- Takes torque from a wheel fixed on its lower part and drives another wheel beside its upper part.
- Datum: lower thrust shim's top face, on the axis, z up.
- Runs on a fixed, hardened 2.97 pin, between the shim (6 across) and a brass flange at z 9.3, with about 0.1 end float.
- The wheel fixed to it has its hub from z 0.2 to 4.4. The hub's neck is 9 across, so the joint must fit well inside that.
- Driven wheel: 44 teeth, module 0.5, 20°, shift −0.5, axis 14.0 away, face z 4.8–9.0; ratio 12:44.
- Stall load: 370 N at the teeth, 1.2 N m through the joint. Speed up to 1,130 rpm, greased.
- The wheel's bore can be cut to any through profile.
- Demand: 1,500 a year.

Twelve teeth at module 0.5 leave little metal round a 3 mm bore. A shift of +0.5 avoids undercut and moves the root out to 2.6 radius, which leaves 1.1 of wall. The estimated root stress at stall is near 800 MPa, so I choose 16MnCr5, case-hardened.

The wheel needs a drive that adds no diameter. I turn the lower 4.4 of the blank down from 7.45 to 6.8 and hob straight through both lengths. The shortened teeth then form a splined seat, the step is the wheel's shoulder, and one hobbing pass cuts both. The wheel is bonded, not pressed, so the bore keeps its ground size and 0.03 of play on the pin.

The length is 9.2, which leaves 0.1 under the brass flange. At the bottom the seat stands 0.2 below the hub, so the hardened pinion takes the thrust. Seat and bore are ground after hardening. Tooth ends have 0.2 chamfers to slide into mesh.

The part in CadQuery (millimetres):

```python
"""Second pinion."""

from math import acos, cos, pi, radians, sin, tan
import cadquery as cq

MESH_3 = (0.5, 12, 44, 0.05)
PRESSURE_ANGLE, SHIFT, PINION_ADDENDUM = 20, 0.5, 0.95


def pinion_d(mesh):
    return mesh[0] * (mesh[1] + 2 * (PINION_ADDENDUM + SHIFT))


PROUD, TOOTH_CHAMFER = 0.2, 0.2  # half of PROUD widens the tooth outline past the blank, which sets the tips
SECOND_L = 9.2
SECOND_SEAT_L = 4.4
SECOND_SEAT_D = 6.8
OUTER_BORE_D = 3


def polar(r, angle):
    return r * cos(angle), r * sin(angle)


def involute(module, teeth, shift, r):
    """The angle from a tooth's middle to its flank, at a radius."""
    alpha, pitch_d = radians(PRESSURE_ANGLE), module * teeth
    roll = acos(min(1, pitch_d * cos(alpha) / (2 * r)))
    return module * (pi / 2 + 2 * shift * tan(alpha)) / pitch_d + tan(alpha) - alpha - tan(roll) + roll


def toothed(module, teeth, shift, tip_d):
    """An involute outline with round roots and a tooth on +x."""
    step, tip_r, root_r = 2 * pi / teeth, tip_d / 2, module * (teeth / 2 - 1.25 + shift)
    start_r = max(module * teeth / 2 * cos(radians(PRESSURE_ANGLE)), root_r + 0.3 * module)
    flank = [(r, involute(module, teeth, shift, r)) for r in (start_r, (start_r + tip_r) / 2, tip_r)]
    outline = cq.Workplane("XY").moveTo(*polar(start_r, -flank[0][1]))
    for middle in (k * step for k in range(teeth)):
        rise, fall = ([polar(r, middle + way * a) for r, a in flank] for way in (-1, 1))
        outline = (
            outline
            .threePointArc(rise[1], rise[2])
            .threePointArc(polar(tip_r, middle), fall[2])
            .threePointArc(fall[1], fall[0])
            .threePointArc(polar(root_r, middle + step / 2), polar(start_r, middle + step - flank[0][1]))
        )
    return outline.close()


def pinion_profile(mesh, length, seat_d, seat_l):
    """A pinion blank from its bore outward; the seat for its wheel is at z = 0."""
    r, c = pinion_d(mesh) / 2, TOOTH_CHAMFER
    return [
        (seat_d / 2 - c, 0), (seat_d / 2, c), (seat_d / 2, seat_l), (r, seat_l),
        (r, length - c), (r - c, length),
    ]


mesh = MESH_3
length = SECOND_L
bore_r = OUTER_BORE_D / 2

blank = (
    cq.Workplane("XZ")
    .polyline([(bore_r, 0), *pinion_profile(mesh, length, SECOND_SEAT_D, SECOND_SEAT_L), (bore_r, length)])
    .close()
    .revolve(360, (0, 0, 0), (0, 1, 0))
)
teeth = toothed(mesh[0], mesh[1], SHIFT, pinion_d(mesh) + PROUD / 2).extrude(length)

result = blank.intersect(teeth)
```
